The middle housing of a 750 W servo motor holds the stator and joins the front flange to the rear bearing's bracket. Sizes count from its front end, with x to the right, as seen from the rear, and y up from the centre line.

- Joint faces 85 mm apart.
- Front: takes a 73 mm spigot, 3.5 mm long, with an O-ring. Rear: the same, but 75 mm.
- Stator: steel, 75.08 mm across, 58 mm long, starting 11 mm from the front. It enters from the rear, must not turn under 7.16 N m, and sheds about 80 W. The frame may run 60 K above room temperature.
- Four M4 screws pass from end to end at (-20, 36), (-36, -20), (20, -36) and (36, 20).
- Outside: within 80 mm square. M6 bolts with 10 mm heads, on a 90 mm circle at 45°, must pass along it.
- Water jets and dust outside.
- 20,000 a year.

Screws, bolts and stator all run straight through, so one section serves the whole length: an extrusion in 6063-T6, sawn, faced, bored and painted.

Four flats, 48 mm wide, reach the full 80 mm and give the M4 screws their ears. Between them the corners fall to a 79 mm round. A bolt head's inner edge lies 40 mm from the centre, so it clears by 0.5 mm.

The bore is 75 mm from the rear and steps to 73 mm at 11 mm from the front. The step stops the stator, and the two diameters also take the spigots. Both are bored in one clamping, which keeps the ends in line.

The stator is 0.08 mm larger than its bore. That stretches the frame by 0.08 / 75 × 69,000 = 74 MPa on average. The 2 mm walls at the corners give more than the thick ears and reach about 120 MPa; 6063-T6 yields at 170 MPa or more. At 60 K warmer, aluminium outgrows steel by 0.05 mm, so 0.03 mm of grip remains.

The thinnest wall, between a 4.4 mm screw hole and the bore, is 1.5 mm, and 1.0 mm at the rear bore's lead-in.

The part in build123d (millimetres):

```python
"""Frame. z = 0 is its front end, and z runs to the rear.

Names that end in _AT count from the motor's mounting face, 20 mm ahead of that end.
"""

from build123d import *

SIDE = 80
FLAT = 48  # each of the four flat sides
WAIST = 79  # across the relieved corners
EDGE_R = 2
LEAD_IN = 0.5
FRAME_AT = 20
BRACKET_AT = 105
EAR = (20, 36)  # a screw in an ear, from the centre line
M4_CLEAR = 4.4
SMALL_SPIGOT = 73
LARGE_SPIGOT = 75
STACK_AT = 31
STATOR_D = LARGE_SPIGOT


def pinwheel(x, y):
    return [(x, y), (-y, x), (-x, -y), (y, -x)]


TIE_SCREWS = pinwheel(-EAR[0], EAR[1])


def section(corners, plane=Plane.XZ):
    """A closed outline through (radius, z) corners; a third number rounds that corner."""
    with BuildSketch(plane) as outline:
        Polygon(*[corner[:2] for corner in corners], align=None)
        for r, z, *radius in corners:
            if radius:
                fillet(outline.vertices().sort_by_distance((r, z, 0))[0], radius[0])
    return outline.sketch


def body_outline(z, inset=0.0):
    """Four flats, with the corners relieved down to the waist for the mounting bolts."""
    with BuildSketch(Plane.XY.offset(z)) as outline:
        Circle(WAIST / 2 - inset)
        Rectangle(SIDE - 2 * inset, FLAT - 2 * inset)
        Rectangle(FLAT - 2 * inset, SIDE - 2 * inset)
        fillet(outline.vertices(), EDGE_R)
    return outline.sketch


def mouth(d, z, way=1):
    """Corners of the lead-in of a bore that starts at z."""
    return [(d / 2 + LEAD_IN, z), (d / 2, z + way * LEAD_IN)]


FRAME_L = BRACKET_AT - FRAME_AT
FRAME_BORE = [*mouth(STATOR_D, FRAME_L, -1), (STATOR_D / 2, STACK_AT - FRAME_AT, 0.2), (SMALL_SPIGOT / 2, STACK_AT - FRAME_AT), *mouth(SMALL_SPIGOT, 0)[::-1]]

with BuildPart() as frame:
    extrude(body_outline(0), amount=FRAME_L)
    revolve(section([(0, FRAME_L), *FRAME_BORE, (0, 0)]), Axis.Z, mode=Mode.SUBTRACT)
    with Locations(*TIE_SCREWS):
        Hole(M4_CLEAR / 2, FRAME_L)

result = frame.part
```
